- Front rail between a furnace's heater bay and the electrics below. It spans 1,292 mm between two steel posts 40 mm square.
- Positions are from its left end. Heights are from its underside.
- Rear side: two 40 mm square bearers at 146 and 1,146 mm, centred at 20 mm. They carry the heater and tube, 82 kg, of which this rail takes half.
- Rear side: a breaker's bracket, four M5 screws at 670 and 740 mm, 12 and 28 mm high.
- Top, at 40 mm: a heat barrier sheet, M5 at 60, 646 and 1,232 mm, 20 mm behind the front face. A cover switch, M5 at 84 and 116 mm, 14 mm behind it.
- Front: heater cover and control panel share M5 screws at 11, 646 and 1,281 mm, 26 mm high. They are undone for service.
- Nuts can't be reached from behind.
- Indoors, warm and dry; 20 a year.

Half the heater's weight and twelve M5 screws come to this rail. I use S235 square tube, 40 × 40 × 3 mm and 1,292 mm long, sawn, drilled and tapped. It is welded between the posts and powder coated with the frame.

Each bearer brings 82 × 9.81 / 4 = 200 N, 146 mm from a post. Even with ends that are free to turn, that is only 29 N·m. On a section modulus of about 4,600 mm³, with a tapped hole taken off, the stress is about 6 MPa.

So the screws set the wall. A closed tube leaves no way to hold a nut, and 3 mm gives an M5 thread nearly four turns. The 40 mm section matches posts and bearers, which keeps the front flush for the covers and the top level for the heat barrier.

The part in FreeCAD (millimetres):

```python
"""Front mid rail, centred on the origin: its left end is at x = -646, its underside at z = -20, and y points to the back.

The places below are the furnace's: x from its left wall, y from the tube's axis, z from the floor. There the rail's left end is at x = 40, its front face at y = -254 and its underside at z = 755.
"""

import FreeCAD as App
import Part
from FreeCAD import Vector

BACK = Vector(0, 1, 0)
FRONT = Vector(0, -1, 0)
UP = Vector(0, 0, 1)
SIDES = (-1, 1)
FURNACE_L = 1372
DEPTH = 508
FACE = DEPTH / 2
MID_X = FURNACE_L / 2
SKIN, PLATE = 1.5, 2  # covers; pans and plates that carry parts
BAR = 40
BAR_R = 4
FRAME_WALL = 3
RAIL_Y = FACE - BAR / 2
CROSS_L = DEPTH - 2 * BAR
BAY_L = FURNACE_L - 2 * BAR
DECK = 795
MID_Z = DECK - BAR / 2
PANEL_TOP = 767
COVER_SWITCH = (44, 20, 14)
COVER_SWITCH_X = 140
COVER_SWITCH_REACH = 24
COVER_SWITCH_HOLES = 32
BRACKET_T = 3
BREAKER = (745, -125)


def seats(points, way):
    """Where screw heads bear; the heads look the given way."""
    return [(Vector(*point), way) for point in points]


def corners(length, width):
    return [(sx * length / 2, sy * width / 2) for sx in SIDES for sy in SIDES]


def spread(first, last, count):
    return [first + (last - first) * k / (count - 1) for k in range(count)]


MID_RAIL_AT = Vector(MID_X, -RAIL_Y, MID_Z)
LIP_XS = spread(BAR + 11, FURNACE_L - BAR - 11, 3)
INNER_XS = spread(100, FURNACE_L - 100, 3)
BARRIER_SEATS = seats([(x, -RAIL_Y, DECK + PLATE) for x in INNER_XS], UP)
COVER_SWITCH_SEATS = seats([(COVER_SWITCH_X + side * COVER_SWITCH_HOLES / 2, COVER_SWITCH_REACH - FACE - 10,
                             DECK + PLATE + COVER_SWITCH[2] - 2) for side in SIDES], UP)
LIP_SEATS = seats([(x, -FACE - PLATE - SKIN, PANEL_TOP + 14) for x in LIP_XS], FRONT)
BREAKER_BRACKET_SEATS = seats([(BREAKER[0] + x, BRACKET_T - CROSS_L / 2, MID_Z + z) for x, z in corners(70, 16)], BACK)


def drill(piece, at, screws, d, depth=12):
    """Holes under the screws, in the piece that stands at this place. Tapped holes have the thread's diameter."""
    return piece.cut([Part.makeCylinder(d / 2, depth, point - at, way * -1) for point, way in screws])


def rounded_bar(length, width, radius):
    """Square bar along x, centred on the origin, with its long edges rounded."""
    bar = Part.makeBox(length, width, width, Vector(-length / 2, -width / 2, -width / 2))
    return bar.makeFillet(radius, [e for e in bar.Edges if e.BoundBox.XLength > length / 2])


def square_tube(length, wall, at, screws):
    """Square tube along x, tapped M5 under the screws."""
    tube = rounded_bar(length, BAR, BAR_R).cut(rounded_bar(length, BAR - 2 * wall, BAR_R - wall))
    return drill(tube, at, screws, 5, 20)


def make_front_mid_rail():
    return square_tube(BAY_L, FRAME_WALL, MID_RAIL_AT, LIP_SEATS + BARRIER_SEATS + COVER_SWITCH_SEATS + BREAKER_BRACKET_SEATS)


result = make_front_mid_rail()
Part.show(result)
```
